- Job: fill the gap between a bought swivel castor and the underside of a robot's steel base plate, so that the robot stands level.
- The base plate's underside is 100 mm above the floor. The castor is 92 mm high to the top of its mounting plate.
- Castor plate: 70 x 60 mm, with four 6.6 mm holes on a 54 x 44 mm pattern. M6 screws come up from below into threads in the base plate, on the same pattern.
- Beside it, the bin's plastic rail is screwed under the base plate and reaches 13 mm down. Its side is 38.5 mm from the middle of the castor plate, measured along the 70 mm length.
- Load: about 600 N on each castor, when someone leans on the push bar and the front lifts. Side loads come from turning.
- Indoor floors, swept dust, and fingers that reach under to clean the wheels.
- Two per robot, 400 a year.

The heights leave exactly 8 mm, which is a stock plate thickness, so the spacer is one flat blank of S235 with no machining. Loose sleeves on the screws would fill the gap too, but would leave each screw to bend under side loads. A full plate carries them by friction over its whole face, and 600 N on the 4,000 mm² or so under the castor's plate is negligible.

The outline is 76 x 66 mm with 10 mm corners, so it backs the castor plate fully and shows an even 3 mm edge. The four holes are 8 mm in diameter. The castor's own holes and the threads above locate the screws, so this middle layer can be loose. It can slide 1 mm, and the bin's rail is 0.5 mm from its edge; if it touches the rail, its holes still clear the screws by 0.5 mm. The outline can't grow on that side. A hole as wide as the plate is thick also comes clean off the laser without drilling.

Tumbling takes the sharp edge off for fingers, and powder coating keeps rust away.

The model, in build123d:

```python
"""Castor spacer."""

from math import radians, sin, tan
from build123d import *

BASE_T = 8
REAR_BOLTS = (27, 22)
UP = (Align.CENTER, Align.CENTER, Align.MIN)
CUT = Mode.SUBTRACT
SIDES = (1, -1)


def outline(points, plane=Plane.XY):
    """A face through corners (u, v) or (u, v, radius)."""
    corners, spans, edges = [Vector(p[0], p[1]) for p in points], [], []
    for k, (p, here) in enumerate(zip(points, corners)):
        a, b = (corners[k - 1] - here).normalized(), (corners[(k + 1) % len(points)] - here).normalized()
        radius, half = p[2] if len(p) > 2 else 0, radians(a.get_angle(b) / 2)
        spans.append([here + a * radius / tan(half), here + (a + b).normalized() * (radius / sin(half) - radius), here + b * radius / tan(half)] if radius else [here])
    for span, following in zip(spans, spans[1:] + spans[:1]):
        if len(span) > 1:
            edges.append(Edge.make_three_point_arc(*span))
        if (following[0] - span[-1]).length > 1e-4:
            edges.append(Edge.make_line(span[-1], following[0]))
    face = Face(Wire(edges))
    return (face if face.normal_at().Z > 0 else -face).transform_shape(plane.reverse_transform)


def pegs(places, d, z0, z1, mode=Mode.ADD):
    """Cylinders along the z of each place."""
    with Locations(*places):
        with Locations((0, 0, min(z0, z1))):
            Cylinder(d / 2, abs(z1 - z0), align=UP, mode=mode)


def bores(places, d, z0, z1):
    pegs(places, d, z0, z1, CUT)


def slab(points, plane, start, end, mode=Mode.ADD):
    """Extrudes corners on a plane between two offsets."""
    extrude(outline(points, plane.offset(start)), end - start, dir=plane.z_dir, mode=mode)


def rounded(u0, u1, v0, v1, r):
    return [(u0, v0, r), (u1, v0, r), (u1, v1, r), (u0, v1, r)]


def centred(w, h, r):
    return rounded(-w / 2, w / 2, -h / 2, h / 2, r)


def oblong(halves, z=0):
    return [Pos(a * halves[0], b * halves[1], z) for a in SIDES for b in SIDES]


with BuildPart() as spacer:
    slab(centred(2 * REAR_BOLTS[0] + 22, 2 * REAR_BOLTS[1] + 22, 10), Plane.XY, 0, BASE_T)
    bores(oblong(REAR_BOLTS), 8, 0, BASE_T)

result = spacer.part
```
